Six supports carry the plastic skirt of a greenhouse robot above its floor plate. The floor is 3 mm thick with a 5.5 mm hole at each support; the skirt's underside lies 96 mm above the floor's top, is 3 mm thick there, and has an 8.5 mm hole holding an 8 mm steel sleeve for an M5 screw. Allow for a knock of 100 N sideways on one support, damp air and fertiliser drips. Thirty a year are needed.

A plain round post, faced to 96 mm, sets the skirt's height by its length alone. It is turned from 6061-T6 bar and left bare.

At 16 mm diameter its end spans the 8.5 mm hole, so the steel sleeve lands on metal and the plastic is held all round. The 100 N knock gives 9.6 N m at the foot, or 24 MPa on a section of 402 mm³. The same moment asks about 1.3 kN of clamping from the foot screw, over the end face's 7.5 mm radius; an M5 gives more.

Both ends have the same M5 thread, 14 mm deep, and a 0.5 mm chamfer. The post can therefore go in either way up.

The part in CadQuery (millimetres):

```python
"""Shell post."""

import math
import cadquery as cq


def tan(angle):
    return math.tan(math.radians(angle))


lead_in = 0.5
plate_t = 3
wall = 3
spigot_z = 317
tube = 25
frame_z = 190
floor_z = frame_z + tube
floor_top = floor_z + plate_t
post_d = 16


def tapped(size, depth):
    """Blind thread below the XY plane: the major diameter to the depth, then the tap drill's further depth and point."""
    core = size - PITCH[size]
    bottom = -depth - 3 * PITCH[size]
    return (
        cq.Workplane("XZ")
        .polyline([
            (0, 0),
            (size / 2, 0),
            (size / 2, -depth),
            (core / 2, -depth),
            (core / 2, bottom),
            (0, bottom - core / 2 / tan(59)),
        ])
        .close()
        .revolve(360, (0, 0), (0, 1))
    )


PITCH = {3: 0.5, 4: 0.7, 5: 0.8, 6: 1, 8: 1.25, 10: 1.5, 12: 1.75, 16: 2, 22: 1.5, 24: 1.5, 32: 1.5}
shell_post_l = spigot_z - wall - floor_top
post_thread_l = 14
diameter = post_d
length = shell_post_l

thread = tapped(5, post_thread_l)

result = (
    cq.Workplane("XY")
    .circle(diameter / 2)
    .extrude(length)
    .edges("%CIRCLE")
    .chamfer(lead_in)
    .cut(thread.translate((0, 0, length)))
    .cut(thread.mirror("XY"))
)
```
